A robotic mower needs 30,000 of these drive wheel bodies a year. Along the axle, measured from the machine's centre, each grips a brass hub that is already there: a 19 mm hexagon from 186 to 205 mm with a groove 4 mm wide and 18 mm across at its middle, whose end faces must stay free for clamping. Outside, a soft tread is moulded on from 180 to 216 at a radius of 94; a hub cap with a brim 38 mm across and 1.5 thick seats at 210 and must snap in; inboard, a fixed bearing tube 33 mm across ends at 182. The wheel passes 5 N m, and carries 130 N from the ground with 31 N sideways at a radius of 105, in wet grass and mud.

Torque has to pass from a metal hexagon into plastic for years, so the wheel is injection moulded round the hub. The hexagon takes the 5 N m and its groove the sideways load. The plastic stops 1 mm short of each end of the brass, so the nut never clamps plastic that would creep.

PP with 30% glass is stiff and takes up hardly any water. A 3.2 mm web in the middle joins the hub to a 3 mm rim. Twelve ribs inboard and six outboard, 2.6 mm at their roots, brace it against the sideways push at the ground, which bends the web with 31 x 105 = 3,300 N mm. The inboard ribs end at 187.5, clear of the bearing tube.

A ridge 1 mm high and 3 mm wide round the rim keys the tread. Three lips hold the cap. Windows through the web let cores form their undersides, so the mould needs no slides.

CAD program (CadQuery, mm):

```python
"""Wheel."""

import math
import cadquery as cq

DRAFT = 1.0
SHUT_OFF = 4.0  # lean of the edges at which one half of a mould shuts on the other
WALL = 3.0
CORNER, ROOT = WALL / 2, WALL / 4  # radii of the mouldings' inside corners: between walls, and at the roots of ribs and bosses
WHEEL_IN = 180
WHEEL_OUT = 216
RIM_R = 94
RIM_KEY = 1
CAP_R = 19
CAP_SEAT = 210
CAP_BRIM = 1.5
CAP_LIPS = (15, 135, 255)
HUB = (186, 205)
HUB_HEX = 19
HUB_GROOVE = (18, 4)
HUB_R = 13.2


def lean(height, draft=DRAFT):
    return abs(height) * math.tan(math.radians(draft))


def rib(r0, r1, z0, z1, thick=2.0, draft=0.6):
    """A rib along x from r0 to r1 with its root at z0."""
    inset = 2 * lean(z1 - z0, draft)
    return (
        cq.Workplane("XY", origin=((r0 + r1) / 2, 0, z0))
        .rect(r1 - r0, thick)
        .workplane(offset=z1 - z0)
        .rect(r1 - r0 - inset, thick - inset)
        .loft(ruled=True)
    )


def spread(body, angles):
    """Copies of a body, turned about the wheel's axis."""
    return cq.Workplane("XY").newObject([body.rotate((0, 0, 0), (0, 0, 1), a).val() for a in angles])


WHEEL_MID = (WHEEL_IN + WHEEL_OUT) / 2


def wheel_rim():
    """The outer profile of the wheel's rim, with the ridge that keys the tread."""
    return [
        (RIM_R - 0.3, WHEEL_IN),
        (RIM_R, WHEEL_MID - 1.5),
        (RIM_R + RIM_KEY, WHEEL_MID - 1.5),
        (RIM_R + RIM_KEY, WHEEL_MID + 1.5),
        (RIM_R, WHEEL_MID + 1.5),
        (RIM_R - 0.3, WHEEL_OUT),
    ]


def cap_windows():
    """The cores that pass through the wheel's web and form the lips which hold the hub cap. The outer side forms the cap's well; the others lean as shut-offs."""
    foot, top = WHEEL_MID - 1.6 - ROOT, CAP_SEAT + CAP_BRIM + 0.2

    def section(z):
        x0 = CAP_R - 0.8 - lean(top - z, SHUT_OFF)
        x1 = CAP_R + 0.65 + lean(top - z)
        y = 1.8 + lean(top - z, SHUT_OFF)
        return cq.Wire.makePolygon(
            [cq.Vector(x0, -y, z), cq.Vector(x1, -y, z), cq.Vector(x1, y, z), cq.Vector(x0, y, z)], close=True
        )

    return spread(cq.Workplane(obj=cq.Solid.makeLoft([section(foot), section(top)], True)), CAP_LIPS)


def hub_blank():
    """The wheel's hub before it is bored: a hexagon with a groove that keys it in the plastic."""
    (d, width), middle = HUB_GROOVE, sum(HUB) / 2
    groove = cq.Workplane("XY", origin=(0, 0, middle - width / 2)).circle(HUB_HEX).circle(d / 2).extrude(width)
    return (
        cq.Workplane("XY", origin=(0, 0, HUB[0]))
        .polygon(6, 2 * HUB_HEX / math.sqrt(3))
        .extrude(HUB[1] - HUB[0])
        .cut(groove)
    )


def make_wheel():
    low, high, mouth_z = WHEEL_MID - 1.6, WHEEL_MID + 1.6, WHEEL_OUT - 2

    def web_corner(edge):
        """The corners where the web meets the hub, the rim and the cap's well."""
        x, y, z = edge.positionAt(0.5).toTuple()
        r = math.hypot(x, y)
        return r < RIM_R - 1 and (abs(z - low) < 0.01 or (abs(z - high) < 0.01 and r > 21))

    def rib_root(edge):
        """The edges along the sides of the ribs, except at their free tops."""
        x, y, z = edge.positionAt(0.5).toTuple()
        r = math.hypot(x, y)
        if r > RIM_R - 1 or not HUB[0] + 2 < z < WHEEL_OUT - 4 or (z > WHEEL_MID and r < 21):
            return False
        pitch = 30 if z < WHEEL_MID else 60
        angle = math.degrees(math.atan2(y, x))
        off = angle - pitch * round(angle / pitch)
        return r * abs(math.sin(math.radians(off))) < 1.5

    wheel = (
        cq.Workplane("XZ")
        .polyline(
            [
                (0, HUB[0] + 1),
                (HUB_R, HUB[0] + 1),
                (HUB_R + 0.15, low),
                (RIM_R - 3, low),
                (RIM_R - 2.8, WHEEL_IN),
                *wheel_rim(),
                (RIM_R - 2.8, WHEEL_OUT),
                (RIM_R - 3, high),
                (22.4, high),
                (22.2, mouth_z),
                (CAP_R + 0.65, mouth_z),
                (CAP_R + 0.5, high),
                (HUB_R + 0.15, high),
                (HUB_R + 0.05, HUB[1] - 1),
                (0, HUB[1] - 1),
            ]
        )
        .close()
        .revolve(360, (0, 0, 0), (0, 1, 0))
        .rotate((0, 0, 0), (0, 0, 1), 45)
    )
    wheel = wheel.edges("%CIRCLE").filter(web_corner).fillet(CORNER)

    wheel = wheel.union(spread(rib(HUB_R - 0.6, RIM_R - 2, low, HUB[0] + 1.5, 2.6), range(0, 360, 30)))
    wheel = wheel.union(spread(rib(21, RIM_R - 2, high, WHEEL_OUT - 3, 2.6), range(0, 360, 60)))
    wheel = wheel.edges().filter(rib_root).fillet(ROOT)

    wheel = wheel.cut(cap_windows())
    lip = (
        cq.Workplane("XZ")
        .polyline(
            [
                (CAP_R - 0.6, CAP_SEAT + CAP_BRIM + 0.2),
                (21, CAP_SEAT + CAP_BRIM + 0.2),
                (21, mouth_z),
                (CAP_R + 0.5, mouth_z),
            ]
        )
        .close()
        .extrude(1.7, both=True)
    )
    wheel = wheel.union(spread(lip, CAP_LIPS))
    wheel = wheel.union(spread(rib(CAP_R - 2.5, 21, high, CAP_SEAT), [a + 60 for a in CAP_LIPS]))
    return wheel.cut(hub_blank())


result = make_wheel()
```
